- Removable cover over the front service opening of a machine base, in front of a control box.
- Datum: centre of the opening, on the wall's outer face.
- Opening: 546 mm wide and 211 mm high, with 12 mm corner radii.
- The wall has M5 threads at x = 0 and ±285 mm, at heights of ±117.5 mm.
- Electrostatic powder guns work above the base, so the cover must be earthed. The wall is earthed, and its face is bare steel round the threads.
- Flat wall around the opening: 333 mm to each side, 141 mm below and 160 mm above. Its upper corners are cut off at 45 degrees from x = ±299 mm outwards.
- It carries no load beyond handling, and must not rattle while the lift reverses.
- Powder dust settles on it and is wiped off. The base is open below, so no seal is needed.
- One per machine, 60 machines a year.

Nothing loads this cover, so a flat 1.2 mm steel sheet is enough. It is laser-cut and powder coated, with no folds to catch dust. Coating all over could insulate it from the earthed wall, so a 20 mm circle round each screw hole is masked on the back, and the screws press bare steel on bare steel.

At 592 x 257 mm it laps the opening by 23 mm on every side. The screw rows then lie 11 mm inside the panel's edge and 12 mm outside the opening, on solid wall. Six screws hold it, and the middle pair halves the long side to 285 mm between fixings, which keeps the thin sheet against the wall.

The holes are 6 mm for M5 screws. That half millimetre all round takes up the position errors of six separate threads. Corners have a 6 mm radius for safe handling.

CAD program (CadQuery, mm):

```python
"""Front panel."""

import cadquery as cq

PANEL_T = 1.21
FRONT_PANEL = (592, 257)
PANEL_EDGE = 11
PANEL_R = 6


def panel_screws(size, centre=(0, 0)):
    return [(centre[0] + u * (size[0] / 2 - PANEL_EDGE), centre[1] + v * (size[1] / 2 - PANEL_EDGE)) for v in (-1, 1) for u in (-1, 0, 1)]


size = FRONT_PANEL

plate = (
    cq.Workplane("XY")
    .rect(*size)
    .extrude(PANEL_T)
    .edges("|Z")
    .fillet(PANEL_R)
)
holes = cq.Workplane("XY").pushPoints(panel_screws(size)).circle(6 / 2).extrude(PANEL_T)

result = plate.cut(holes)
```
